A cart in a timber trough is kept straight by small ball bearings at its corners, and this arm holds one of them. Coordinates are from the cart's middle on the running surface: x along, y across, z up.

The bearing (5 × 16 × 5 mm) turns about a vertical M5 bolt at x = 102, y = −81, with its underside at z = 15 and a 1 mm spacer on either side. The trough's wall is at y = −90. The chassis's flat underside is at z = 22, with screw pilots for 2.9 mm screws at x = 87.75, y = −46 and −59. Up to x = 76 the chassis reaches down to z = 10. A tyre fills the space up to x = 81 beyond y = −58. The side load is 10 N, and the bearing's distance from the wall must be adjustable by 1 mm either way. Two are needed a year.

The bearing sits lower than the underside that the arm is screwed to, so the arm steps down 8 mm. One laser-cut sheet with two bends does this without a welded bracket. It is 1.5 mm steel, tumbled and zinc-plated.

From above it widens from the bearing's tab to the step, then tapers under the chassis to a rounded corner. It leaves the tab at 60° to the track, which keeps it off the tyre. The step is 24.5 mm wide.

Two slots, 2 mm between their end centres, run across the track and give the 1 mm of setting either way. Clamping by the screws holds it. The 10 N acts 4.25 mm above the tab's middle plane; at the 5.2 mm bolt hole, with 8.8 mm of metal left, that is about 13 MPa. The tab is rounded about the bolt at 7 mm, inside the bearing's 8 mm, so the bearing meets the wall first. A spare 4 mm hole lies beside the slots.

CAD program (CadQuery, mm):

```python
"""Mirrored guide arm: drawn for the cart's corner at +x, +y, then mirrored for the one at +x, -y.

The origin is on the bolt's axis, level with the underside of the plate under the chassis (z = 20.5 on the cart).
x runs along the arm from the bolt toward the chassis, and z up.
"""

import math
import cadquery as cq

CHASSIS_L = 178
WALL = 2.5
LEDGE_Z = 22
END_X = (CHASSIS_L - WALL) / 2
END_POST_Y = 46
PILLAR_Y = 59
M3_CLEAR = 3.4


def step(start, length, angle):
    return start[0] + length * math.cos(math.radians(angle)), start[1] + length * math.sin(math.radians(angle))


ROLLER_X, ROLLER_Y, ROLLER_Z = 102, 81, 15
SPACER_BORE = 5.2
SPACER_T = 1
ARM_T, ARM_R, ARM_TIP_R, ARM_ANGLE, ARM_SLOPE = 1.5, 1.5, 7, 60, 70
ARM_STEP_AT, ARM_STEP_SIDES = 17, (-12.5, 12)  # along the arm from the roller, and to either side
ARM_ROOT, ARM_EYE_AT, ARM_EYE = (81, 17), (95, 53), 4  # its inner corner and a spare hole, from the cart's middle
ARM_SET = 2  # slots for its screws set the rollers' play between the kerbs
ARM_DROP = LEDGE_Z - ROLLER_Z + SPACER_T


def on_arm(x, y):
    """A place on the cart's corner at +x, +y, as along the arm from its roller, and to the side."""
    return step((0, 0), math.dist((x, y), (ROLLER_X, ROLLER_Y)), math.degrees(math.atan2(ROLLER_Y - y, ROLLER_X - x)) - ARM_ANGLE)


ARM_FOOT_AT = ARM_STEP_AT - ARM_DROP / math.tan(math.radians(ARM_SLOPE))


def bent_strip():
    """The arm's strip from the side, with its inner radius in both bends, wider and longer than the arm."""
    shift = ARM_T / 2 * math.tan(math.radians(ARM_SLOPE / 2))
    start, end = -2 * ARM_TIP_R, on_arm(*ARM_ROOT)[0]
    foot_under, foot_over = (ARM_FOOT_AT + shift, -ARM_DROP), (ARM_FOOT_AT - shift, ARM_T - ARM_DROP)
    step_under, step_over = (ARM_STEP_AT + shift, 0), (ARM_STEP_AT - shift, ARM_T)
    strip = (
        cq.Workplane("XZ", origin=(0, ROLLER_Y, 0))
        .polyline([
            (start, -ARM_DROP), foot_under, step_under, (end, 0),
            (end, ARM_T), step_over, foot_over, (start, ARM_T - ARM_DROP),
        ])
        .close()
        .extrude(2 * ROLLER_Y)
    )
    for (x, z), radius in (
        (foot_under, ARM_R + ARM_T),
        (foot_over, ARM_R),
        (step_under, ARM_R),
        (step_over, ARM_R + ARM_T),
    ):
        strip = strip.edges("|Y").edges(cq.selectors.NearestToPointSelector((x, 0, z))).fillet(radius)
    return strip


def arm_plan():
    """The guide arm from above, with the roller's bolt at the origin, as a block taller than the arm."""
    foot, brow, (inner, outer) = ARM_FOOT_AT - 2 * ARM_R, ARM_STEP_AT + 2 * ARM_R, ARM_STEP_SIDES
    return (
        cq.Workplane("XY", origin=(0, 0, -2 * ARM_DROP))
        .moveTo(0, ARM_TIP_R)
        .threePointArc((-ARM_TIP_R, 0), (0, -ARM_TIP_R))
        .polyline([(foot, inner), (brow, inner), on_arm(*ARM_ROOT), (brow, outer), (foot, outer)], includeCurrent=True)
        .close()
        .pushPoints([(0, 0)])
        .circle(SPACER_BORE / 2)
        .pushPoints([on_arm(*ARM_EYE_AT)])
        .circle(ARM_EYE / 2)
        .pushPoints([on_arm(END_X, END_POST_Y), on_arm(END_X, PILLAR_Y)])
        .slot2D(ARM_SET + M3_CLEAR, M3_CLEAR, 90 - ARM_ANGLE)
        .extrude(4 * ARM_DROP)
        .edges("|Z")
        .edges(">X")
        .fillet(ARM_R)
    )


def make_guide_arm():
    return bent_strip().intersect(arm_plan())


result = make_guide_arm().mirror("XZ")
```
